Four of these posts hold a quadcopter's top plate 25 mm above its middle plate, beside the control boards. From the lower face, an M3 screw enters 6.5 mm; from the upper face, a second M3 screw enters 5 mm. The top plate carries up to 5.2 kg of battery and load, and at full thrust the craft pushes them upward with 24 N for each kilogram, so count on 32 N a post. Motor leads pass 6 mm from the post's axis. The assembler must hold the post by hand or gripper while the screw is driven. Every gram counts, and 4,000 are needed a year.

The post is 25 mm long and turned from 7075 bar, 6 mm in diameter, which stays 3 mm clear of the leads. In aluminium it weighs about 1.4 g; steel would make it nearly 4 g.

Each end has 8 mm of M3 thread in a hole drilled 10.5 mm deep, so neither screw can run out of thread. With the drill points, about 2.5 mm of solid metal is left in the middle. The first 6 mm at each end keep the full diameter and are knurled for grip. Between them the post narrows over 3 mm to a 5.2 mm waist, which still leaves a wall of 1.35 mm round the core hole. The load of 32 N is small for that section. Both ends are alike, so it can't be fitted the wrong way up, and their edges have 0.3 mm chamfers.

The part in CadQuery (millimetres):

```python
"""Short standoff."""

import math
import cadquery as cq

SHORT_POST = 25
POST_D, POST_WAIST, POST_KNURL, POST_TAPER = 6, 5.2, 6, 3
POST_THREAD, POST_DRILL, M3_CORE = 8, 10.5, 2.5


def tapped_bore(thread, depth):
    """(radius, depth) of a blind M3 hole: thread, core hole and the drill's point."""
    return [(1.5, 0), (1.5, thread), (M3_CORE / 2, thread), (M3_CORE / 2, depth), (0, depth + M3_CORE / 2 / math.tan(math.radians(59)))]


def post_side(length, d, waist):
    """(radius, z) along a post: chamfers, and a waist between the knurled ends."""
    end = [(d / 2 - 0.3, 0), (d / 2, 0.3)] + ([(d / 2, POST_KNURL), (waist / 2, POST_KNURL + POST_TAPER)] if waist < d else [])
    return end + [(r, length - z) for r, z in reversed(end)]


length = SHORT_POST
d = POST_D
waist = POST_WAIST

bore = tapped_bore(POST_THREAD, POST_DRILL)
result = (
    cq.Workplane("XZ")
    .polyline(bore[::-1] + post_side(length, d, waist) + [(r, length - z) for r, z in bore])
    .close()
    .revolve(360, (0, 0, 0), (0, 1, 0))
)
```
